- Encloses the hot air round a steel chamber, above, below and behind; separate sheets close its left and right ends.
- Datum: centre of the chamber's mouth, rear face of its flange; x right, y back, z up, in mm.
- Chamber: 562 wide, 602 high, back at y 489. It needs 20 mm of air all round. Its flange is 604 x 690, on M4 studs at x 0 and ±250, z ±336.
- Rear supports bear at y 510, on M6 screws at (±120, ±200).
- Floor: air tube of 76 mm at x 0, y 231.
- Through the back, (x, z): stem of 25 mm at (30, 245); 6 mm stems and tubes at (150, 245), (-90, 245), (0, 135), (-90, 311); heater bushes of 10 mm at (±291, 205).
- Insulation, about 200 N, rests on it or hangs from it.
- Air up to 220 °C.
- 1,500 a year.

At up to 220 °C a zinc coating is past its safe range, so the jacket is bare 304, 1 mm thick.

Top, back and floor are one laser-cut strip, 604 mm wide, with four bends. That leaves no seam along the back's upper and lower edges, and the strip's ends turn outwards as 23 mm flanges. These lie on the chamber's flange and share its six studs, through 5 mm holes, so the front needs no fixings of its own.

Outside, the jacket is 644 mm high. Less two sheets and the 602 mm chamber, that leaves 20 mm of air above and below. The back's inner face is at y 509, also 20 mm from the chamber.

The M6 screws fit 6.1 mm holes, and the air tube a 76.2 mm hole, close enough to weld. Stems and tubes get 1 mm of room a side, since chamber and jacket expand at different times.

The part in CadQuery (millimetres):

```python
"""Jacket. The origin is on the floor, under the middle of the cabinet's front; the brief's datum lies at (0, 19, 495)."""

import cadquery as cq

SHEET = 1
FRAME_T = 2
ROOM_W = 560
ROOM_H = 600
ROOM_DEEP = 505
ROOM_Z = 495
ROOM_FLANGE = (604, 690)
ROOM_BACK = FRAME_T + ROOM_DEEP
BREAK_T = 8
BREAK_LAYERS = 2
MOUTH_Y = FRAME_T + BREAK_LAYERS * BREAK_T
AIR_GAP = 20
JACKET_W, JACKET_H = ROOM_W + 2 * (AIR_GAP + 2 * SHEET), ROOM_H + 2 * (AIR_GAP + 2 * SHEET)
JACKET_Y, JACKET_BACK, JACKET_FLOOR = MOUTH_Y + SHEET, ROOM_BACK + AIR_GAP + 2 * SHEET, ROOM_Z - JACKET_H / 2
HEATER_LEGS = (205, 70, -70, -205)
HEATER_X = (ROOM_W + AIR_GAP) / 2 + SHEET
WELL_D = 76
SENSOR_AT = (30, 740)
NOZZLE_AT = (150, 740)
BREATHER_AT = (-90, 740)
PROBE_AT = (0, 630)
CUTOUT_AT = (-90, 806)
PAN_Y = 250


def corners(dx, dy):
    return [(i * dx / 2, j * dy / 2) for i in (-1, 1) for j in (-1, 1)]


def drill(places, y, d, depth=10):
    """Drills along Y, centred on y, at places in XZ."""
    return cq.Workplane("XZ", origin=(0, y + depth / 2, 0)).pushPoints(places).circle(d / 2).extrude(depth)


def bends(*places):
    """Picks the edges at (y, height above or below the room's centre)."""
    return lambda e: (round(e.Center().y, 3), round(abs(e.Center().z - ROOM_Z), 3)) in places


STUD_AT = [(x, ROOM_Z + dz) for x in (-250, 0, 250) for dz in (-336, 336)]
SPACER_AT = corners(240, 400)
JACKET_STUDS = [(x, ROOM_Z + z) for x, z in SPACER_AT]
TERMINALS = [(x, ROOM_Z + HEATER_LEGS[0]) for x in (-HEATER_X, HEATER_X)]
STUD_HOLE = 5

top, flange = JACKET_H / 2, ROOM_FLANGE[1] / 2
mouth, back = JACKET_Y, JACKET_BACK

# Sheet folded with an inside radius of one thickness
part = (
    cq.Workplane("YZ", origin=(0, 0, ROOM_Z))
    .polyline([
        (mouth, flange),
        (mouth, top - SHEET),
        (back - SHEET, top - SHEET),
        (back - SHEET, -top + SHEET),
        (mouth, -top + SHEET),
        (mouth, -flange),
        (mouth + SHEET, -flange),
        (mouth + SHEET, -top),
        (back, -top),
        (back, top),
        (mouth + SHEET, top),
        (mouth + SHEET, flange),
    ])
    .close()
    .extrude(JACKET_W / 2, both=True)
)
part = part.edges("|X").filter(bends((mouth + SHEET, top), (back - SHEET, top - SHEET))).fillet(SHEET)
part = part.edges("|X").filter(bends((mouth, top - SHEET), (back, top))).fillet(2 * SHEET)

part = part.cut(drill(STUD_AT, JACKET_Y, STUD_HOLE))
part = part.cut(drill(JACKET_STUDS, JACKET_BACK, 6.1))
part = part.cut(
    cq.Workplane("XY", origin=(0, PAN_Y, JACKET_FLOOR)).circle((WELL_D + 0.2) / 2).extrude(5, both=True)
)
for places, d in (
    ([SENSOR_AT], 27),
    ([NOZZLE_AT, BREATHER_AT, PROBE_AT, CUTOUT_AT], 8),
    (TERMINALS, 10.5),
):
    part = part.cut(drill(places, JACKET_BACK, d))

result = part
```
